- Operating panel on a motor starter's steel cover. Origin on the cover's face, mm; x right, y up, z forward.
- M3 screws into the cover, from the front: (±56.5, 83.5), (±52.5, −54.2).
- Circuit board: 122 wide, but 107 below y −77; y −83 to 75, front face z 15.6. Screws from behind: (±53, 66), (±37, −6), (−23.5, −45), (27, −47). It has holes of 11 diameter at the lower cover screws.
- On the board:
  - display 40 × 13 at y 23.7, top z 22.6
  - key switches (±18, −2.8), (0, −2.8), (0, −22.7), tops z 28.6, travel 0.25, 1 N
  - lamps, seen through light pipes of 3 diameter, y 45, x −27.9, −11.1, 5.7, 22.5
  - sixteen plug terminals, x −54 to 36, entered from below at y −83.5, screws facing forward
  - serial socket, x 46.2, also entered from below
- A 0.125 film covers the keys and has holes for the lamps; a 1.5 filter pane covers the display. Two more films of 0.125: the name, on the same surface from y 49.6 up, and a legend strip 110.6 × 10.4 for the plugs, centred at y −74.2.
- Room: 70 deep. A few watts inside, air 40 °C, flame class V0.
- 3,000 yearly.

One moulding can hold the board, guide the light and form the keys, so the tool replaces many small parts. PC-ABS of class V0 suits a panel that is touched and sits near live parts. Walls are 2.2 mm.

The face stands at z = 36 and a raised shield at 41. Recesses of 0.125 and 1.5 mm set film and pane flush.

Each key is a 6 mm pad on a tongue 12 × 4 × 1.2 mm, with a post ending 0.15 mm above its switch. Pressing it 0.4 mm bends the tongue with about 1 N, on top of the switch's 1 N. The film flexes with it, into a well 0.5 mm deep round the pad.

A funnel frames the display and tubes hold the light pipes. The cover screws sit in wells, the lower two passing through the board.

Below y = −80 the box drops to 18 mm, and to 13.5 mm across the plugs, so their screws are reached from the front. Seventeen open slots in each side let warm air out. One more, beside a screw well, is blind.

The model, in CadQuery:

```python
"""Control housing."""

import math
import cadquery as cq

WIDTH = 206
DEPTH = 299
COVER_D = 258
CLEAR = {3: 3.4, 4: 4.5, 5: 5.5, 8: 9, 10: 11, 12: 13.5}
BOARD_T = 1.6
BOX_X, BOX_TOP, BOX_BROW, BOX_CHIN, BOX_FOOT = 65.4, 94, 89.7, -80.2, -96
FACE, SHIELD, STEP, FOOT_HIGH, WALL, FILM = 36, DEPTH - COVER_D, 13.5, 18, 2.2, 0.125
BAY_X, BAY_EDGE = 55, -84.5
SHIELD_TOP, SHIELD_BOW, SHIELD_RIM, SHIELD_SPLIT, PIP = 91.6, 0.7, 1.3, 49.3, (1.4, 4.6)
SHIELD_SIDE = [(42, SHIELD_TOP), (40.3, SHIELD_SPLIT), (33.4, 5.5), (24.7, -23.5), (14.5, -40.8), (0, -49)]
WELL = 8.6
WELLS = [(-56.5, 83.5), (56.5, 83.5)]
DEEP_WELLS = [(-52.5, -54.2), (52.5, -54.2)]
SLOTS, SLOT_PITCH, SLOT_TOP, SLOT, BLIND_SLOT = 18, 7.55, 67.8, (3, 5, 31.5), 16
LAMPS, LAMP = [(-27.9 + 16.8 * k, 45) for k in range(4)], 3.4
DISPLAY_H, DISPLAY, FUNNEL = 23.7, (40.2, 12.8, 7), (47.6, 26.8)
PANE, PANE_T, PANE_SEAT = [(25, 9.3), (27.6, 39.5)], 1.5, (57, 33.6)
KEYS, KEY_PAD, KEY_WELL = [(-18, -2.8), (0, -2.8), (18, -2.8), (0, -22.7)], 6, (16, 0.5)
TONGUE = (4, 12)
TONGUE_T = 1.2
TONGUE_GAP = 1.2
KEY_PLAY = 0.15
LEGEND, LEGEND_H = (110.6, 10.4, 0.8), -74.2
CONTROL_Z = 14
CONTROL_TOP = CONTROL_Z + BOARD_T
TUBE_END = CONTROL_TOP + 9
CONTROL_HOLES = [(-53, 66), (53, 66), (-37, -6), (37, -6), (-23.5, -45), (27, -47)]
SWITCH_HIGH = 13


def mirrored(half):
    """A whole outline from its right half."""
    return half + [(-x, y) for x, y in reversed(half) if x]


def rectangle(w, l, r=0):
    """A rectangle of w x l, its corners rounded by r."""
    sketch = cq.Sketch().rect(w, l)
    return sketch.vertices().fillet(r) if r else sketch


def drafted(w, l, z0, z1, r=0, draft=0.5, at=(0, 0)):
    """A block of w x l at z0 that narrows toward z1."""
    shrink = abs(z1 - z0) * math.tan(math.radians(draft))
    end = rectangle(w - 2 * shrink, l - 2 * shrink, r).moved(cq.Location((0, 0, z1 - z0)))
    return cq.Workplane(origin=(*at, z0)).placeSketch(rectangle(w, l, r), end).loft(ruled=True)


def peg(d, z0, z1, at=(0, 0), draft=0.6):
    """A round boss or core of diameter d at z0 that narrows toward z1."""
    high = abs(z1 - z0)
    return cq.Solid.makeCone(d / 2, d / 2 - high * math.tan(math.radians(draft)), high,
                             cq.Vector(*at, z0), cq.Vector(0, 0, z1 - z0))


def shield(grow=0, bow=SHIELD_BOW, top=None, z=0):
    """The outline of the raised keypad shield at height z, grown all round."""
    side = cq.Edge.makeSpline([cq.Vector(*p) for p in mirrored(SHIELD_SIDE)])
    points = [side.positionAt(k / 24) + side.tangentAt(k / 24).cross(cq.Vector(0, 0, -grow)) for k in range(25)]
    h = top or SHIELD_TOP + grow
    right, left = cq.Vector(points[0].x, h, 0), cq.Vector(points[-1].x, h, 0)
    if bow:
        brow = cq.Edge.makeThreePointArc(right, cq.Vector(0, h + bow, 0), left)
    else:
        brow = cq.Edge.makeLine(right, left)
    outline = cq.Wire.assembleEdges([cq.Edge.makeSpline([left, *points[-2:0:-1], right]), brow])
    return outline.moved(cq.Location((0, 0, z)))


def housing_shell(wall):
    """The housing's box with its step and the bay of the plugs, or the room inside it."""
    sections = [
        rectangle(2 * (BOX_X - wall - lean), top - BOX_FOOT - lean - 2 * wall, 1)
        .moved(cq.Location((0, (top + BOX_FOOT + lean) / 2, z)))
        for z, lean, top in ((0, 0, BOX_TOP), (FACE - wall, 0.6, BOX_BROW))
    ]
    shell = cq.Workplane().placeSketch(*sections).loft(ruled=True)
    for w, z in ((WIDTH, FOOT_HIGH), (2 * (BAY_X + wall), STEP)):
        shell = shell.cut(drafted(w, 30, FACE, z - wall, draft=1, at=(0, BOX_CHIN + wall - 15)))
    return shell


def housing_room():
    """All that is hollow: the box, the shield and the opening for the plugs."""
    reach = BOX_CHIN + 2 * WALL
    return (
        housing_shell(WALL)
        .union(cq.Solid.makeLoft([shield(-WALL, 0, BOX_TOP - WALL - 0.2),
                                  shield(-WALL - 0.5, 0, SHIELD_TOP - WALL, SHIELD - WALL)], True))
        .union(drafted(2 * BAY_X - 1, reach - BAY_EDGE, 0, FACE - WALL, draft=1, at=(0, (reach + BAY_EDGE) / 2)))
    )


def funnel(grow):
    sections = [
        rectangle(w + 2 * grow, l + 2 * grow).moved(cq.Location((0, DISPLAY_H, z)))
        for z, (w, l) in ((CONTROL_TOP + DISPLAY[2] + 0.5, (DISPLAY[0] - 2, DISPLAY[1])), (SHIELD - FILM, FUNNEL))
    ]
    return cq.Workplane().placeSketch(*sections).loft()


def housing_openings():
    """What is open to the front: the display's funnel, the light tubes and the four screw wells."""
    return [funnel(0), *[peg(LAMP, SHIELD, TUBE_END, at) for at in LAMPS], *[peg(WELL, FACE, WALL, at) for at in WELLS],
            *[peg(WELL, FACE, FACE - 5, at) for at in DEEP_WELLS], *[peg(6.8, FACE - 5, WALL, at) for at in DEEP_WELLS]]


def housing_vents():
    """The slots of one side; the one beside the screw well is blind."""
    side = cq.Location(cq.Plane.named("YZ", (BOX_X, 0, 0)))
    return cq.Compound.makeCompound([
        drafted(SLOT[0], SLOT[2] - SLOT[1], 0, -1.3 if k == BLIND_SLOT else -WALL - 1, 0.8, 2,
                (SLOT_TOP - k * SLOT_PITCH, (SLOT[1] + SLOT[2]) / 2)).val().moved(side)
        for k in range(SLOTS)
    ])


ceiling = SHIELD - WALL
housing = (
    housing_shell(0)
    .union(cq.Solid.makeLoft([shield(0.8, 0, BOX_TOP), shield(z=SHIELD)], True))
    .union(cq.Solid.makeLoft([shield(2.2, 0, BOX_BROW - 0.3, FACE - 0.5),
                              shield(-0.5, 0, BOX_BROW - 0.6, SHIELD - 2)], True))  # blend at the shield's foot
    .cut(housing_room())
)

# Inside: wells, board bosses, light tubes and key posts
housing = housing.union(funnel(1.5)).union(drafted(*PANE_SEAT, ceiling, ceiling - 1, at=(0, DISPLAY_H)))
for x, h in WELLS:
    housing = (
        housing.union(drafted(13, 11.4, FACE - 1, 0, 3, at=(x + math.copysign(0.9, x), h)))
        .union(drafted(1.6, 4, 13, 0, at=(x, h + 6.7)))
        .union(drafted(8.5, 2.4, 26, 12, at=(x + math.copysign(0.9, x), h + 5.8)))
    )
for at in DEEP_WELLS:
    housing = housing.union(peg(WELL + 3.4, FACE - 1, FACE - 6.5, at)).union(peg(10, FACE - 1, 0, at))
for at in CONTROL_HOLES:
    housing = housing.union(peg(6.4, FACE - 1, CONTROL_TOP, at)).cut(peg(2.4, CONTROL_TOP, FACE - WALL, at, 0.5))
for at in LAMPS:
    housing = housing.union(peg(LAMP + 2.8, ceiling, TUBE_END, at))
for at in KEYS:
    housing = housing.union(peg(3.2, ceiling, CONTROL_TOP + SWITCH_HIGH + KEY_PLAY, at))
for opening in housing_openings():
    housing = housing.cut(opening)
housing = housing.cut(cq.Workplane().pushPoints(WELLS + DEEP_WELLS).circle(CLEAR[3] / 2).extrude(WALL))

# recess for the films
films = (
    cq.Workplane().add(shield(-SHIELD_RIM)).toPending()
    .center(0, SHIELD_SPLIT).slot2D(PIP[1], PIP[0], 90)
    .extrude(FILM)
    .translate((0, 0, SHIELD - FILM))
)
pane = cq.Workplane(origin=(0, 0, SHIELD)).polyline(mirrored(PANE)).close().extrude(-PANE_T)
housing = housing.cut(films).cut(pane)

# the film flexes into a shallow well
key_wells = (
    cq.Workplane(origin=(0, 0, SHIELD - FILM)).pushPoints(KEYS)
    .circle(KEY_WELL[0] / 2).circle(KEY_PAD / 2)
    .extrude(-KEY_WELL[1])
)
housing = housing.cut(key_wells)

# its pad stands on a springy tongue
gap = (
    cq.Sketch()
    .circle(KEY_PAD / 2 + TONGUE_GAP)
    .push([(0, -TONGUE[1] / 2)]).rect(TONGUE[0] + 2 * TONGUE_GAP, TONGUE[1])
    .reset()
    .circle(KEY_PAD / 2, mode="s")
    .clean()
)
tongues = (
    cq.Workplane(origin=(0, 0, ceiling))
    .pushPoints([(x, y - TONGUE[1] / 2) for x, y in KEYS])
    .rect(*TONGUE)
    .extrude(TONGUE_T)
)
housing = (
    housing
    .cut(cq.Workplane(origin=(0, 0, ceiling)).pushPoints(KEYS).placeSketch(gap).extrude(WALL))
    .union(tongues)
)

legend = (
    cq.Workplane(origin=(0, LEGEND_H - 1, FACE))
    .placeSketch(rectangle(LEGEND[0] + 0.6, LEGEND[1] + 2.6, 1))
    .extrude(-FILM)
)
vents = housing_vents()
housing = housing.cut(legend).cut(vents).cut(vents.mirror("YZ"))

result = housing
```
